- Covers the cooling slots in the side of a painting table's swing arm. Warm air from a 200 W motor must get out, and falling paint mist must stay out.
- Datum: the lower edge of the arm's flat steel side, which is 135 mm high up to a bevel.
- Slots: five upright ones, 8 by 40 mm, at 15 mm, with their middle 102 mm above the datum.
- The arm's side is 2 mm sheet and is painted with whatever is fixed to it.
- No load but its own weight and a knock from a hanger.
- 120 a year.

Mist settles from above and drifts in from the sides, so the hood is closed there and open below. It is 115 mm wide for a row of slots 68 mm wide, and 135 mm high. Its top lies 5 mm under the bevel, and its mouth hangs 5 mm below the arm's edge, well under the slots.

At 50 mm deep its mouth is 111 by 48 mm, about 3.5 times the slots' area, so it doesn't throttle the air.

It is one piece of 2 mm S235, the same sheet as the arm, so it can be welded on and painted with it. Three flanges are bent up from the face. At the upper corners each stops 2.5 mm short of the next one's inside face so that they fold freely, and the slits left there, 3.5 mm wide from corner to corner, need sealant before painting.

The part in CadQuery (millimetres):

```python
"""Vent box. Open below, it lets the spindle motor's warm air out and keeps paint mist off the slots. Its outer face lies on z = 0, and z points toward the arm. y points up from its mouth, which hangs 5 mm below the arm's edge."""

import cadquery as cq

t = 2
w, h, deep = 115, 135, 50

length = h - 2 * t - 0.5
inside = (
    cq.Workplane("XY")
    .box(w - 2 * t, length, deep, centered=(True, False, False))
    .edges("|Y and <Z")
    .fillet(t)
    .translate((0, 0, t))
)
channel = (
    cq.Workplane("XY")
    .box(w, length, deep, centered=(True, False, False))
    .edges("|Y and <Z")
    .fillet(2 * t)
    .cut(inside)
)

top = (
    cq.Workplane("YZ")
    .moveTo(h / 2, 0)
    .lineTo(h - 2 * t, 0)
    .tangentArcPoint((h, 2 * t), relative=False)
    .lineTo(h, deep)
    .lineTo(h - t, deep)
    .lineTo(h - t, 2 * t)
    .tangentArcPoint((h - 2 * t, t), relative=False)
    .lineTo(h / 2, t)
    .close()
    .extrude(w / 2 - 2 * t - 0.5, both=True)
)

result = channel.union(top)
```
